- Carries a welding torch's clamp beside a robot's last axis. After a change of torch, the wire tip must come back to its place.
- Datum: centre of the shock sensor's end face, 52 mm across. z points away from the robot, y toward the torch.
- Sensor: M6 threads at x ±11, y 0. Two 5 mm dowels at x 0, y -13 and +17, standing out 7 mm.
- Clamp: its back face lies at y 45, from z 70 to 100 and 45 mm wide. M6 threads at x ±11, z 85; two 5 mm dowels at x ±16, z 75, standing out 7 mm toward the sensor's axis.
- The wire tip is at y 0, z 279. The sensor trips at about 100 N there, in any sideways direction.
- Spatter and radiant heat; 300 a year.

The two mounting faces are square to each other, so the part is an angle: 8 mm S235 plate, 45 mm wide, laser-cut and bent once round a 12 mm radius. A milled block would waste most of its metal.

Bending can't hold dowel positions. The holes are therefore cut afterwards, each leg's in one set-up. One dowel of each pair gets a reamed hole and the other a slot that points at it, so each leg is located without being forced. The plate, at 8 mm, is thicker than the 7 mm by which the dowels stand out. The flat of the sensor leg runs on to y 25, past the last dowel, before the bend begins.

At 100 N on the wire tip, the sensor leg bends with 100 x 0.275 = 27.5 N m. Across the two screw holes 31.8 x 8² / 6 = 339 mm³ is left, so that is 81 MPa, and the bracket springs back after the sensor has tripped. Zinc plating protects it; the dowel seats are plugged.

CAD program (build123d, mm):

```python
"""Torch bracket. The sensor's end face lies at z 98 here, so z is 98 more than in the brief; x and y are the same."""

import math
from collections import namedtuple
from build123d import *

def oblong(u0, u1, v0, v1, r=0):
    """An outline is a list of corners (u, v, radius), anticlockwise."""
    return [(u0, v0, r), (u1, v0, r), (u1, v1, r), (u0, v1, r)]


SLOT_ROOM = 0.5
PITCH = {3: 0.5, 4: 0.7, 5: 0.8, 6: 1, 8: 1.25, 10: 1.5, 12: 1.75, 16: 2}
CLEAR = {3: 3.4, 4: 4.5, 5: 5.5, 6: 6.6, 8: 9, 10: 11, 12: 13.5, 16: 18}
SENSOR_END = 98
BRACKET_SCREWS = [(-11, 0), (11, 0)]
TORCH_BRACKET_THICK = 8
CLAMP_Y = (45, 105)
CLAMP_Z = (168, 198)
CLAMP_HALF = 22.5
CLAMP_SCREWS = [(-11, 183), (11, 183)]
BRACKET_DOWELS = [(0, -13), (0, 17)]
CLAMP_DOWELS = [(-16, 173), (16, 173)]
MOUNT_DOWEL = 5
WAY = {"X": Vector(1, 0, 0), "Y": Vector(0, 1, 0), "Z": Vector(0, 0, 1)}


def way(side):
    return WAY[side[1]] * (1 if side[0] == "+" else -1)


def across(axis, level, at=(0, 0)):
    plane = {"X": Plane.YZ, "Y": Plane.XZ, "Z": Plane.XY}[axis]
    return Plane(plane.from_local_coords(tuple(at)) + WAY[axis] * level, plane.x_dir, plane.z_dir)


def corners(outline):
    """Where each corner's radius begins, has its middle and ends; a sharp corner is one point."""
    for before, here, after in zip(outline[-1:] + outline[:-1], outline, outline[1:] + outline[:1]):
        p, r = Vector(*here[:2]), here[2] if len(here) > 2 else 0
        a, b = (Vector(*before[:2]) - p).normalized(), (Vector(*after[:2]) - p).normalized()
        half = math.acos(max(-1, a.dot(b))) / 2
        yield (p + a * (r / math.tan(half)), p + (a + b).normalized() * (r / math.sin(half) - r), p + b * (r / math.tan(half))) if r else (p,)


def sketch(outline):
    bends, edges = list(corners(outline)), []
    for here, after in zip(bends, bends[1:] + bends[:1]):
        if len(here) == 3:
            edges.append(Edge.make_three_point_arc(*here))
        if (after[0] - here[-1]).length > 1e-6:
            edges.append(Edge.make_line(here[-1], after[0]))
    return Face(Wire(edges))


def slot(u0, u1, r, v=0):
    return oblong(u0 - r, u1 + r, v - r, v + r, r)


def prism(axis, outline, start, end, draft=0, edge=0):
    """An outline extruded along an axis; it narrows by the draft, and its far edge is rounded."""
    out = WAY[axis] * math.copysign(1, end - start)
    face = across(axis, start) * sketch(outline)
    with BuildPart() as body:
        extrude(face if face.normal_at().dot(out) > 0 else across(axis, start) * sketch(outline[::-1]), abs(end - start), dir=out, taper=draft)
        if edge:
            fillet(body.faces().sort_by(Axis((0, 0, 0), out))[-1].edges(), edge)
    return body.part


def turned(axis, profile, at=(0, 0)):
    """A profile of (radius, level, corner radius) revolved about an axis."""
    plane = across(axis, 0, at)
    with BuildPart() as body:
        revolve(Plane(plane.origin, plane.y_dir, plane.y_dir.cross(WAY[axis])) * sketch(profile), Axis(plane.origin, WAY[axis]))
    return body.part


class Flat(namedtuple("Flat", "side outline top bottom")):
    """An open face, milled from top down to bottom."""

    def solids(self):
        return [prism(self.side[1], self.outline, self.bottom, self.top)]


class Slot(Flat):
    """A recess that fits by its two flanks."""


def dowel_slot(side, at, mate, d, top, bottom):
    """The seat of a dowel that only clocks: it points at its mate, the round dowel or pilot that centres."""
    frame = Plane(at, Vector(*at) - Vector(*mate), WAY["Z"])
    return Slot(side, [(*tuple(frame.from_local_coords((u, v)))[:2], r) for u, v, r in slot(-SLOT_ROOM, SLOT_ROOM, d / 2)], top, bottom)


class Holes(namedtuple("Holes", "side points d top bottom kind pitch tip", defaults=["drill", 0, 140])):
    """kind: drill (through), sink (flat bottom), ream (blind), blind (drilled), tap (blind, over a deeper pilot), tap through."""

    def pilot(self):
        """The drill's diameter, and how far its full diameter goes past the bottom."""
        pitch = self.pitch or PITCH.get(self.d, 0)
        return (round(self.d - pitch + 0.001, 1), 3 * pitch) if "tap" in self.kind else (self.d - 0.2 * (self.kind == "ream"), 0)

    def solids(self):
        down, r = math.copysign(1, self.bottom - self.top), self.d / 2
        end = [(0, self.bottom)]
        if self.kind in ("tap", "ream", "blind"):
            d, more = self.pilot()
            end = [(d / 2, self.bottom), (d / 2, self.bottom + down * more)] * (more > 0) + [(0, self.bottom + down * (more + d / 2 / math.tan(math.radians(self.tip / 2))))]
        hole = turned(self.side[1], [(0, self.top), (r, self.top), (r, self.bottom), *end])
        return [Pos(across(self.side[1], 0, p).origin) * hole for p in self.points]


def machine(cuts, frame=Location()):
    """Takes the cuts out of the part that is being built."""
    for group in [[cut] for cut in cuts if not isinstance(cut, Holes)] + [[cut for cut in cuts if isinstance(cut, Holes)]]:
        if group:
            add([frame * solid for cut in group for solid in cut.solids()], mode=Mode.SUBTRACT, clean=False)


class Fold(namedtuple("Fold", "axis line thick radius")):
    """A sheet that is bent about an axis; the metal lies to the left of the line."""

    def side(self, by):
        for before, here, after in zip([None] + self.line, self.line, self.line[1:] + [None]):
            p = Vector(*here)
            a = ((p - Vector(*before)) if before else (Vector(*after) - p)).normalized()
            b = (Vector(*after) - p).normalized() if after else a
            q = p + Vector(-a.Y - b.Y, a.X + b.X) * (by / (1 + a.dot(b)))
            yield q.X, q.Y, (self.radius + (self.thick - by if a.cross(b).Z > 0 else by)) if before and after else 0

    def solid(self, start, end):
        return prism(self.axis, [*self.side(0), *reversed(list(self.side(self.thick)))], start, end)


TORCH_BRACKET_FOLD = Fold("X", [(-20, SENSOR_END), (CLAMP_Y[0], SENSOR_END), (CLAMP_Y[0], CLAMP_Z[1])], TORCH_BRACKET_THICK, 12)


def bracket_leg_cuts(side, face, bolts, dowels):
    """Two clearance holes, a reamed hole for one dowel and a slot for the other."""
    inward = -way(side).dot(WAY[side[1]])
    back = face + inward * TORCH_BRACKET_THICK
    return [Holes(side, bolts, CLEAR[6], face, back), Holes(side, dowels[1:], MOUNT_DOWEL, face, back + inward, "ream"), dowel_slot(side, *dowels, MOUNT_DOWEL, face, back + inward)]


TORCH_BRACKET_CUTS = bracket_leg_cuts("-Z", SENSOR_END, BRACKET_SCREWS, BRACKET_DOWELS) + bracket_leg_cuts("+Y", CLAMP_Y[0], CLAMP_SCREWS, CLAMP_DOWELS)

with BuildPart() as bracket:
    add(TORCH_BRACKET_FOLD.solid(-CLAMP_HALF, CLAMP_HALF))
    machine(TORCH_BRACKET_CUTS)

result = bracket.part
```
